Track tension on the robot is set by pushing the front idler forward on a slider. The slider is two 6 mm plates, 34 mm high, that must stand 35.4 mm apart. I need the piece that goes between them.

Take the slider's rear end as datum:
- A jack screw, M10, pushes forward on the centre of the rear end, with up to 3 kN.
- Two M10 bolts cross the slider at 41 and 75 mm from that end, at mid-height. Once the tension is set they squeeze the fixed plates on either side against the slider, and the gap must not close up.
- Above and below, guide bars run 0.3 mm from the plates' edges, so nothing may stand proud of the 34 mm.

It sits in mud and spray. Two to a robot, 200 a year.

This is a spacer in compression, so a solid piece of S235 flat bar does the work. It is sawn and drilled, then welded between the plates and powder coated with them.

The width is 35.4 mm, which sets the plates' distance and stops the bolts from drawing them together. The height is 20 mm. That leaves 7 mm of plate free above and below for the weld, inside the guide bars, and 4.5 mm of steel over each bolt hole.

It is 90 mm long: from the rear end, flush with the plates, to 15 mm past the front bolt. The jack screw presses on solid steel; 3 kN on a tip of about 8.5 mm is 53 MPa.

The bolt holes are 11 mm, the usual clearance for M10.

The part in build123d (millimetres):

```python
"""Slider block.

The origin is the block's middle: X runs rearward, Y up and Z across the slider, so the slider's rear end lies at X = 45.
SLIDER_BOLTS and SLIDER_END are counted rearward from the front tip of the robot's tracks.
"""

from build123d import *

CLEAR = {3: 3.4, 4: 4.5, 5: 5.5, 6: 6.6, 8: 9, 10: 11, 12: 13.5}
PLATE_T = 6
CARRIER_IN = 24
SLIDER_PLAY = 0.3
SLIDER_IN = CARRIER_IN - PLATE_T - SLIDER_PLAY
SLIDER_BOLTS = (270, 304)
SLIDER_END = 345
SLIDER_BLOCK = (90, 20)


def level(z, up=1):
    """A plane at height z that looks up or down."""
    return Plane((0, 0, z), (1, 0, 0), (0, 0, up))


def drill(plane, points, d, depth):
    with Locations(*[plane.location * Pos(*p, -depth / 2) for p in points]):
        Cylinder(d / 2, depth, mode=Mode.SUBTRACT)


middle = SLIDER_END - SLIDER_BLOCK[0] / 2
with BuildPart() as bar:
    Box(*SLIDER_BLOCK, 2 * SLIDER_IN)
    drill(level(SLIDER_IN), [(x - middle, 0) for x in SLIDER_BOLTS], CLEAR[10], 2 * SLIDER_IN)

result = bar.part
```
